Where two wrist modules of a robot arm are screwed together, a ring of screw heads is left in a shallow groove. People work beside the arm, and cardboard dust is about. This part covers the groove.

- The groove's floor is 93 mm in diameter and its width 12.5 mm; one side is open until the next module closes it.
- The surface beside it is 95 mm in diameter. The part may stand up to 1 mm proud.
- Ten M4 countersunk heads lie 0.3 mm below the floor, 7 mm from the open side, with a slot for a locating pin between two of them.
- To reach the screws, a fitter takes the part off by hand and uses it again. It may have to pass over a housing of 165 × 98 mm.
- No load, but constant motion.
- 800 a year.

It has to come off over a housing with a girth of about 530 mm, while the groove measures 292 mm round. So it must stretch to 1.8 times its length and return. Silicone does that; a split plastic ring would need a catch, and its ends would be an edge for fingers.

The band is a plain ring, 92 mm inside, 95 outside and 12 mm wide, cut from silicone tube. There is no profile to mould, so 800 a year need only a cutter and a mandrel.

Its bore is 1 mm smaller than the groove's floor. That slight stretch keeps it in place as the arm moves. The width leaves 0.25 mm at each side, so it drops in without riding up on the groove's sides; it goes on last, when the modules are closed and screwed. With a wall of 1.5 mm in a groove 1 mm deep it stands about 0.5 mm proud, soft to the touch. The sunk heads leave it a smooth bed.

The part in CadQuery (millimetres):

```python
"""Small band. Here z = 0 is the groove's open side, and the groove lies at -z."""

import cadquery as cq

BAND_GRIP = 0.5  # a rubber band is stretched by this, a side

r = 49  # barrel
band_w = 12.5
band_t = 1

branch_r = r - 1.5
band_r = branch_r - band_t

result = (
    cq.Workplane("XY", origin=(0, 0, -band_w + 0.25))
    .circle(branch_r)
    .circle(band_r - BAND_GRIP)
    .extrude(band_w - 2 * 0.25)
)
```
